- Cools a 0.37 kW motor: draws air in through the cowl's rear grille and sends it forward along the frame's fins.
- Datum: a shoulder on the shaft, where the 15 mm shaft steps down to 12 mm; distances run rearward.
- Shaft seat: 12 mm diameter, 16 mm long, with a flat 5 mm from the axis. A groove for a 1 mm circlip starts at 12 mm.
- Rear shield: flat back, 108 mm across, 4.5 mm in front of the shoulder.
- Cowl: about 134 mm inside; its corner rounds inward at 24 mm radius from about 16 mm, and its grille lies at 39.5 mm. The holes reach about 44 mm from the axis.
- Speed 2,800 rpm, continuous; air 5 to 40 °C with dust and splashes. The whole pump may make 65 dB(A) at 1 m.
- 10,000 a year.

Air has to come in near the axis and leave at the rim, so this is a radial fan: nine straight blades on a 2 mm back plate. The plate keeps the air from short-cutting to the shield, and at 112 mm diameter it leaves more than 10 mm to the cowl for the air to turn forward.

It is moulded in PA6. Straight blades pull out of the mould along the shaft, and thin from 2 mm at the plate to about 1.4 mm at their free edge. They are 23 mm high with the plate, which leaves 16.5 mm to the grille. The rim runs at 293 × 0.056 = 16 m/s, so spin stress is only about 1,130 × 16² = 0.3 MPa.

The bore is 11.8 mm, a 0.2 mm press on the shaft. Nylon relaxes when warm, so a flat in the bore takes the torque, and the hub is 12 mm long to end at the circlip. Low ribs tie each blade to the hub.

The part in build123d (millimetres):

```python
"""Fan. z = 0 is the shaft's shoulder and z runs forward, so the brief's rearward distances are negative z."""

from build123d import *

PLASTIC_GRIP = 0.2  # interference of a moulded hub
FAN_SEAT_D = 12
FAN_FLAT = 5
FAN_R, FAN_H, FAN_HUB_D, FAN_HUB_L, FAN_T, BLADES = 56, 23, 18, 12, 2, 9
DOWN = (Align.CENTER, Align.CENTER, Align.MAX)
OUTWARD = (Align.MIN, Align.CENTER)

with BuildPart() as fan:
    Cylinder(FAN_R, FAN_T, align=DOWN)
    with BuildSketch():
        Circle(FAN_HUB_D / 2)
    extrude(amount=-FAN_HUB_L, taper=1)
    with BuildSketch(), PolarLocations(FAN_HUB_D, BLADES):
        Rectangle(FAN_R - FAN_HUB_D - 0.5, FAN_T, align=OUTWARD)
    extrude(amount=-FAN_H, taper=0.75)
    with BuildSketch(), PolarLocations(FAN_HUB_D / 2 - 1, BLADES):  # ribs tie the blades to the hub
        Rectangle(FAN_HUB_D / 2 + 2, FAN_T, align=OUTWARD)
    extrude(amount=1 - FAN_HUB_L, taper=0.75)
    with BuildSketch():
        Circle((FAN_SEAT_D - PLASTIC_GRIP) / 2)
        with Locations((FAN_FLAT, 0)):
            Rectangle(FAN_SEAT_D, FAN_SEAT_D, align=OUTWARD, mode=Mode.SUBTRACT)
    extrude(amount=-FAN_HUB_L, mode=Mode.SUBTRACT)

result = fan.part
```
